Above the chamber's face, a strip closes the cabinet's front and gives the outer door's magnetic gasket, 12 mm wide and centred at z = -50, a surface to seal on. Measured from the centre line and the top of the case, it lies between 1.2 mm thick case edges 594 mm apart, above a facing that ends at z = -66.5, and against a deck flange that ends at z = -30, with screw holes at x = ±223 and ±287, z = -19, and the tank's front panel, which lies in the same plane and starts at z = -62. A 20 mm fill cap passes it at x = 260, z = -29, an 11 mm vent barb at x = -260, z = -29, a lock nut 13 mm across flats at x = -239, z = -16, and the glass door's two-wire heater lead near the lower edge at x = -277, or at x = 277 if the door is hung on the other side; it is wiped with 70% ethanol, and 3,000 are made a year.

The gasket holds by magnets, so the strip must be magnetic steel and flat. I laser-cut it from 1.2 mm DC01, which brings it flush with the case edges, and powder-coat it. It needs no bends: the deck flange backs its top 30 mm and the tank's front panel its lowest 4 mm, so it is propped above and below the gasket when the door pushes on it.

At 593 x 66 mm it leaves 0.5 mm at each end and below. The four screws sit at z = -19, well above the gasket's upper edge at -44, so no head lifts the seal.

The fill hole is 27 mm, 3.5 mm clear of the cap all round. The vent hole is 16 mm, 2.5 mm clear of its barb. The sample hole is also 16 mm, because the lock nut measures 15 mm across its corners and has to seat on the flange behind.

Two slots, 6 mm wide and 24 mm high, open at the lower edge for the heater lead, one for each hand of door. They interrupt the gasket's steel for 6 mm each, a small leak that I accept.

CAD program (build123d, mm):

```python
"""Header."""

from build123d import *

T = 1.2
HEADER_H = 66
STRIP_W = 593
CLEAR = 4.5
HEADER_SCREWS = [(x, -19) for x in (-287, -223, 223, 287)]
PORT_X, PORT_Z, PORT_D = 260, -29, 27  # fill on the right; vent on the left
SAMPLE_PORT, VENT_D = (-239, -16), 16
SLOT_X, SLOT_W, SLOT_H = 277, 6, 24


def pierce(plane, spots, shape, reach=3):
    """Cuts a shape, or a hole of that diameter, at each spot, to reach on both sides of the plane."""
    with BuildSketch(plane) as cuts, Locations(*spots):
        Circle(shape / 2) if isinstance(shape, (int, float)) else add(shape)
    extrude(cuts.sketch, reach, both=True, mode=Mode.SUBTRACT)


def oblong(w, h, r=0):
    with BuildSketch() as outline:
        RectangleRounded(w, h, r) if r else Rectangle(w, h)
    return outline.sketch


def block(x0, x1, y0, y1, z0, z1, mode=Mode.ADD):
    with Locations(((x0 + x1) / 2, (y0 + y1) / 2, (z0 + z1) / 2)):
        Box(abs(x1 - x0), abs(y1 - y0), abs(z1 - z0), mode=mode)


def across(y):
    """The upright plane at y, with x and z as its axes."""
    return Plane.XZ.offset(-y)


with BuildPart() as part:
    block(-STRIP_W / 2, STRIP_W / 2, 0, T, -HEADER_H, 0)
    pierce(across(0), HEADER_SCREWS, CLEAR)
    pierce(across(0), [(PORT_X, PORT_Z)], PORT_D)
    pierce(across(0), [(-PORT_X, PORT_Z), SAMPLE_PORT], VENT_D)
    pierce(across(0), [(-SLOT_X, -HEADER_H), (SLOT_X, -HEADER_H)], oblong(SLOT_W, 2 * SLOT_H, 2.5))

result = part.part
```
